Front end piece of a 60 mm servo motor. It bolts the motor to a machine and holds the shaft's front bearing and seal. Datum: mounting face, z rearward; angles seen from behind, from the right.

- Machine: 50 H7 recess, 4 mm deep; four M4 screws on a 70 mm circle at 45°, heads behind the flange.
- Housing: front face at z = 9, bore 55 H7, sealed; M3 threads on a 61.5 mm circle at 32° and every 90°.
- Bearing 15 x 32 x 9, z = 5.8 to 14.8, free to slide, pushed rearward by a 117 N wave spring 1.8 mm high. Its outer ring must not creep.
- Shaft seal 15 x 32 x 5, z = -2.5 to 2.5.
- Winding: plastic insulators from z = 15.4, copper from z = 16.7. The copper carries 300 V and needs 2.4 mm of air to this part.
- Loads: 233 N radial at the bearing, 3.81 N·m about the axis.
- 115 °C, dust, splashes.
- Outline within 60 x 60 mm.
- 20,000 a year.

Twenty thousand a year pays for a die, so this is an A380 die-casting, turned from both sides. A 9 mm plate carries a 3 mm pilot in front and a 4 mm spigot behind, which has a groove for a 1 mm O-ring.

Seal and bearing have separate 32 mm seats with a 1.5 mm wall between them, and the spring pushes on that wall. The bearing's seat is 0.01 mm loose so that it can slide, and an O-ring groove at its middle stops creep. The hub ends at z = 14, clear of the insulators and 2.7 mm from the copper.

Solid metal here would be thick and porous. A pocket behind, crossed by eight 2.5 mm ribs, and a ring groove in the pilot leave a 3 mm web where they overlap. Four ribs cross the groove toward the bolts. The M3 heads sink 3.5 mm, below the mounting face.

The part in FreeCAD (millimetres):

```python
"""Front flange."""

import math
import FreeCAD as App
import Part
from FreeCAD import Vector

FRAME = 60
FLANGE_THICK = 9
DRAFT = 1  # on the outside of the castings
CORE_DRAFT = 3
CAST_FILLET = 0.8
LEAD_IN = 0.4
FLANGE_RADIUS = 4
BOLT_CIRCLE, BOLT_HOLE, BOLT_ANGLES = 70, 4.5, [45, 135, 225, 315]
PILOT_D, PILOT_HIGH, PILOT_CHAMFER = 50, 3, 0.6
RING_GROOVE_OUTER, RING_GROOVE_INNER, RING_GROOVE_DEEP = 46, 36, 2.5
PILOT_RIB_WIDE, PILOT_RIB_SUNK = 10, 0.5
LOBE_ANGLE = 32
CASE_SCREW_CIRCLE = 61.5
FLANGE_SCREW_ANGLES = [LOBE_ANGLE + 90 * k for k in range(4)]
FLANGE_SINK_D, FLANGE_SINK_DEEP = 6, 3.5
CLEARANCE_HOLE = {2.5: 2.9, 3: 3.4}
FRONT_BORE = 55
SPIGOT_PLAY, SPIGOT_LONG = 0.04, 4
GROOVE_DEEP = 0.78
GROOVE_WIDE = 1.3
GROOVE_FROM_FACE = 1.3
FLANGE_INSIDE = 50
FRONT_BEARING = (15, 32, 9)
FLOATING_PLAY = 0.01
SEAL = (15, 32, 5)
SEAL_AT = -2.5
SEAL_WALL, SEAL_WALL_HOLE = 1.5, 25
SPRING_AT = SEAL_AT + SEAL[2] + SEAL_WALL
SPRING_ROOM = 1.8  # 90 N/mm over 1.3 gives 117 N at 1030 MPa, and 99 to 135 N within a tolerance of 0.2
FRONT_BEARING_AT = SPRING_AT + SPRING_ROOM
CREEP_RING_AT = FRONT_BEARING_AT + FRONT_BEARING[2] / 2
FRONT_HUB_D, FRONT_HUB_END, FLANGE_WEB_AT = 39, 14, 2.5
FLANGE_RIBS, RIB_THICK, FLANGE_CORE_D, FLANGE_CORE_DEEP = 8, 2.5, 4, 6

ORIGIN, Z_AXIS = Vector(0, 0, 0), Vector(0, 0, 1)


def lean(length, angle):
    return length * math.tan(math.radians(angle))


def polar(radius, angle):
    return radius * math.cos(math.radians(angle)), radius * math.sin(math.radians(angle))


def circle_of(diameter, angles, z=0):
    return [Vector(*polar(diameter / 2, angle), z) for angle in angles]


def half_section(*corners):
    """A face to revolve about z, from corners (diameter, z)."""
    points = [Vector(d / 2, 0, z) for d, z in corners]
    return Part.Face(Part.makePolygon(points + points[:1]))


def rounded_square(size, radius, z):
    c = size / 2 - radius
    centres = [Vector(c, c, z), Vector(-c, c, z), Vector(-c, -c, z), Vector(c, -c, z)]
    arcs = [Part.makeCircle(radius, centre, Z_AXIS, 90 * k, 90 * k + 90) for k, centre in enumerate(centres)]
    edges = []
    for k, arc in enumerate(arcs):
        following = arcs[(k + 1) % 4]
        edges += [arc, Part.makeLine(arc.Vertexes[-1].Point, following.Vertexes[0].Point)]
    return Part.Wire(edges)


def drafted_rib(start, end, wide, top, foot, draft):
    """A rib along x that widens from its top to its foot."""
    sections = []
    for z, grow in (top, 0), (foot, lean(abs(foot - top), draft)):
        x1, x2, y = start - grow, end + grow, wide / 2 + grow
        sections.append(Part.makePolygon([Vector(x1, -y, z), Vector(x2, -y, z), Vector(x2, y, z), Vector(x1, y, z), Vector(x1, -y, z)]))
    return Part.makeLoft(sections, True, True)


def spigot_side(bore, face):
    """Corners of a spigot with its O-ring groove, from the face that it stands on to its end."""
    d = bore - SPIGOT_PLAY
    root, near, far = d - 2 * GROOVE_DEEP, GROOVE_FROM_FACE, GROOVE_FROM_FACE + GROOVE_WIDE
    steps = [(d, 0), (d, near), (root, near), (root, far), (d, far), (d, SPIGOT_LONG - LEAD_IN), (d - 2 * LEAD_IN, SPIGOT_LONG)]
    return [(diameter, face + z) for diameter, z in steps]


def cored_ring(inner, outer, floor, rim, ribs, rib_thick, rib_top):
    """The room that a die's core leaves between hub and spigot, less the ribs that cross it."""
    slope = 2 * lean(rim - floor, CORE_DRAFT)
    room = half_section((inner, rim), (inner + slope, floor), (outer - slope, floor), (outer, rim)).revolve(ORIGIN, Z_AXIS, 360)
    rib = drafted_rib(inner / 2 - 1, outer / 2 + 1, rib_thick, rib_top, floor - 1, CORE_DRAFT)
    room = room.cut([rib.rotated(ORIGIN, Z_AXIS, angle) for angle in ribs]).removeSplitter()
    # edges of the floors and the upright corners between the ribs
    between_ribs = [e for e in room.Edges if e.CenterOfMass.z < rib_top - 0.1]
    return room.makeFillet(CAST_FILLET, between_ribs)


def flange_pocket():
    """The pocket, up to the end of the hub."""
    ribs = [360 / FLANGE_RIBS * k for k in range(FLANGE_RIBS)]
    outer = FLANGE_INSIDE + 2 * lean(FRONT_HUB_END - spigot_end, CORE_DRAFT)
    return cored_ring(hub_end_d, outer, FLANGE_WEB_AT, FRONT_HUB_END, ribs, RIB_THICK, FLANGE_THICK - 1)


def flange_cores():
    """Four blind holes cored from behind, at the mirrored angles of the M3 screws; the housing covers them."""
    radius = FLANGE_CORE_D / 2
    places = circle_of(CASE_SCREW_CIRCLE, [90 * k - LOBE_ANGLE for k in range(4)], FLANGE_THICK - FLANGE_CORE_DEEP)
    return [Part.makeCone(radius - lean(FLANGE_CORE_DEEP, CORE_DRAFT), radius, FLANGE_CORE_DEEP, place) for place in places]


def pilot_groove():
    """The ring groove in the pilot, less the four ribs that cross it toward the bolts."""
    floor, rim, slope = RING_GROOVE_DEEP - PILOT_HIGH, -PILOT_HIGH, 2 * lean(RING_GROOVE_DEEP, 2 * CORE_DRAFT)
    inner, outer = RING_GROOVE_INNER, RING_GROOVE_OUTER
    groove = half_section((inner, rim), (inner + slope, floor), (outer - slope, floor), (outer, rim)).revolve(ORIGIN, Z_AXIS, 360)
    middle, rib_top = (inner + outer) / 4, PILOT_RIB_SUNK - PILOT_HIGH
    rib = drafted_rib(middle - (outer - inner) / 2, middle + (outer - inner) / 2, PILOT_RIB_WIDE,
                      rib_top, rib_top + RING_GROOVE_DEEP, 2 * CORE_DRAFT)
    groove = groove.cut([rib.rotated(ORIGIN, Z_AXIS, angle - BOLT_ANGLES[0]) for angle in BOLT_ANGLES]).removeSplitter()
    groove = groove.makeFillet(0.5, [e for e in groove.Edges if e.CenterOfMass.z > floor - 0.01])
    return groove.rotated(ORIGIN, Z_AXIS, BOLT_ANGLES[0])


spigot_end = FLANGE_THICK + SPIGOT_LONG
hub_end_d = FRONT_HUB_D - 2 * lean(FRONT_HUB_END - spigot_end, CORE_DRAFT)
seat, pocket, groove = FRONT_BEARING[1] + FLOATING_PLAY, flange_pocket(), pilot_groove()

inset = lean(FLANGE_THICK, DRAFT)
plate = Part.makeLoft([rounded_square(FRAME, FLANGE_RADIUS, 0),
                       rounded_square(FRAME - 2 * inset, FLANGE_RADIUS - inset, FLANGE_THICK)], True, True)

# pilot, and the ribbed groove in it
pilot = half_section((0, 0), (PILOT_D, 0), (PILOT_D, PILOT_CHAMFER - PILOT_HIGH), (PILOT_D - 2 * PILOT_CHAMFER, -PILOT_HIGH),
                     (0, -PILOT_HIGH)).revolve(ORIGIN, Z_AXIS, 360)
flange = plate.fuse(pilot).removeSplitter().cut(groove)

# spigot, bearing hub and the ribbed pocket between them; the pocket cuts the hub to its drafted side
hub_stock_d = (FRONT_HUB_D + FLANGE_INSIDE) / 2
spigot = half_section((0, FLANGE_THICK), *spigot_side(FRONT_BORE, FLANGE_THICK), (hub_stock_d, spigot_end),
                      (hub_stock_d, FRONT_HUB_END), (0, FRONT_HUB_END)).revolve(ORIGIN, Z_AXIS, 360)
flange = flange.fuse(spigot).removeSplitter().cut(pocket)

# seats of the shaft seal and the floating bearing
seats = half_section((0, -PILOT_HIGH), (SEAL[1] + 2 * LEAD_IN, -PILOT_HIGH), (SEAL[1], LEAD_IN - PILOT_HIGH), (SEAL[1], SPRING_AT - SEAL_WALL),
                     (SEAL_WALL_HOLE, SPRING_AT - SEAL_WALL), (SEAL_WALL_HOLE, SPRING_AT), (seat, SPRING_AT), (seat, FRONT_HUB_END - LEAD_IN),
                     (seat + 2 * LEAD_IN, FRONT_HUB_END), (0, FRONT_HUB_END)).revolve(ORIGIN, Z_AXIS, 360)
flange = flange.cut(seats)
creep_groove = Part.makeCylinder(FRONT_BEARING[1] / 2 + GROOVE_DEEP, GROOVE_WIDE, Vector(0, 0, CREEP_RING_AT - GROOVE_WIDE / 2))
flange = flange.cut(creep_groove)  # groove of the O-ring against creep

for core in flange_cores():
    flange = flange.cut(core)
for place in circle_of(BOLT_CIRCLE, BOLT_ANGLES, -1):
    flange = flange.cut(Part.makeCylinder(BOLT_HOLE / 2, FLANGE_THICK + 2, place))
for place in circle_of(CASE_SCREW_CIRCLE, FLANGE_SCREW_ANGLES):
    flange = flange.cut(Part.makeCylinder(FLANGE_SINK_D / 2, FLANGE_SINK_DEEP, place))
    flange = flange.cut(Part.makeCylinder(CLEARANCE_HOLE[3] / 2, FLANGE_THICK + 1, place))

result = flange.removeSplitter()
Part.show(result)
```
